This shaft joins a direct-drive motor to the propeller of an underwater vehicle, through the seals that hold out the sea at 300 m (3.0 MPa). It turns at 1,100 rpm, with a peak of 23 N m and 500 N of thrust forward.

Stations run forward from the propeller hub's aft face. The nylon hub (bore 20 mm, keyway 6 mm) fills 0 to 42. A face seal for a 24 mm shaft fills 45 to 79, and a lip seal of the same size 122 to 129. Two 6205 bearings (25 x 52 x 15 mm) start at 141 and 286, and the aft one locates the shaft endwise. The rotor hub (bore 25 mm, keyway 8 mm) lies between 206 and 286. A wall stands at 310, and up to 30 mm is free behind the propeller. Six a year.

Sea water at one end and rubbing seals in the middle point to 316 stainless, turned from each end. It is too soft for a seal lip, so the seal land is ground to 23.95 mm and hard-chromed to 24. That is under the bearing's 25 mm, so the bearing slides over it freely.

At the 20 mm propeller seat, 23 N m gives 16 x 23,000 / (pi x 20³) = 15 MPa, before the keyway's notch effect.

Thrust and the sea's push, 3.0 x 452 = 1.4 kN, run through a circlip behind the aft bearing. A 32 mm collar on its other side takes reverse thrust. A second circlip holds the front bearing's inner ring against the rotor hub.

The propeller seat is as long as its hub and ends in a shoulder. The washer bottoms there, so the M16 nut cannot crush the nylon. A 2 mm plain land centres the washer. Two closed keyways, 36 and 40 mm long, carry the torque.

The part in FreeCAD (millimetres):

```python
"""Propeller shaft. Its seal land is ground and hard-chromed. Origin at its aft end, x forward; the propeller hub's aft face lies at x = 26."""

import math

import FreeCAD as App
import Part
from FreeCAD import Vector

LEAD = math.tan(math.radians(60))  # length of a 30 degree lead-in for each mm of its depth
AFT_BEARING_X, FORE_BEARING_X, COLLAR_END = 167, 312, 232
SHAFT_D, SHAFT_COLLAR_D, SHAFT_END = 25, 32, 332
PROP_SEAT_D, PROP_AFT, PROP_FORE, PROP_THREAD, PROP_RELIEF = 20, 26, 68, 16, 3.5
PROP_WASHER_LAND = 2  # centres the washer, which bottoms on the shaft's shoulder, so that the nut doesn't crush the nylon hub
PROP_THREAD_LONG = PROP_AFT - PROP_WASHER_LAND - PROP_RELIEF
PROP_KEY, ROTOR_KEY = (47, 6, 6, 36, 3.5), (266, 8, 7, 40, 4)  # DIN 6885 A: station, width, height, length, depth in the shaft
SEAL_LAND_D, SEAL_LAND_END = 24, 160  # under the bearing's seat, so that the bearing passes over it freely
LAND_CHROME = 0.025
SEAL_LAND_R = SEAL_LAND_D / 2 - LAND_CHROME  # as ground; its hard chrome brings it to the seals' size
BEARINGS = {"3201": (12, 32, 15.9, 18.4), "6004": (20, 42, 12, 27), "6205": (25, 52, 15, 33.6), "6904": (20, 37, 9, 25.4)}  # bore, outside, width, inner ring
CLIPS = {20: (19, 1.2, 2.6, 4), 25: (23.9, 1.2, 3, 4.4)}  # DIN 471: groove, thickness, width, lug


def turn(profile):
    """Revolves a closed profile of (length, radius)."""
    points = [Vector(a, r, 0) for a, r in profile]
    half = Part.Face(Part.makePolygon(points + points[:1]))
    return half.revolve(Vector(0, 0, 0), Vector(1, 0, 0), 360)


def groove(start, wide, lip, root):
    return [(start, lip), (start, root), (start + wide, root), (start + wide, lip)]


MAIN_BEARING_W = BEARINGS["6205"][2]


def clip_groove(at, d):
    return groove(at, CLIPS[d][1] + 0.1, d / 2, CLIPS[d][0] / 2)


def slot(x, z, long, wide):
    a, b = long / 2 - wide / 2, wide / 2
    return Part.Face(Part.Wire([
        Part.LineSegment(Vector(x - a, -b, z), Vector(x + a, -b, z)).toShape(),
        Part.Arc(Vector(x + a, -b, z), Vector(x + a + b, 0, z), Vector(x + a, b, z)).toShape(),
        Part.LineSegment(Vector(x + a, b, z), Vector(x - a, b, z)).toShape(),
        Part.Arc(Vector(x - a, b, z), Vector(x - a - b, 0, z), Vector(x - a, -b, z)).toShape(),
    ]))


r, land, seat_r, thread_r = SHAFT_D / 2, SEAL_LAND_R, PROP_SEAT_D / 2 - 0.02, PROP_THREAD / 2
shaft = turn([(0, 0), (0, thread_r - 1.5), (1.5, thread_r), *groove(PROP_THREAD_LONG, PROP_RELIEF, thread_r, thread_r - 1.5), (PROP_AFT, thread_r), (PROP_AFT, seat_r - 0.3), (PROP_AFT + 0.3, seat_r),
              (PROP_FORE, seat_r), (PROP_FORE, land - 0.8), (PROP_FORE + 2.5, land), (SEAL_LAND_END, land), (SEAL_LAND_END + (r - land) * LEAD, r),
              *clip_groove(AFT_BEARING_X - 1.3, SHAFT_D), (AFT_BEARING_X + MAIN_BEARING_W, r),
              (AFT_BEARING_X + MAIN_BEARING_W, SHAFT_COLLAR_D / 2), (COLLAR_END, SHAFT_COLLAR_D / 2), (COLLAR_END, r),
              *clip_groove(FORE_BEARING_X + MAIN_BEARING_W, SHAFT_D), (SHAFT_END - 1, r), (SHAFT_END, r - 1), (SHAFT_END, 0)])
for (x, wide, _, long, deep), d in ((PROP_KEY, PROP_SEAT_D), (ROTOR_KEY, SHAFT_D)):
    shaft = shaft.cut(slot(x, d / 2 - deep, long, wide).extrude(Vector(0, 0, deep + 1)))

result = shaft
Part.show(result)
```
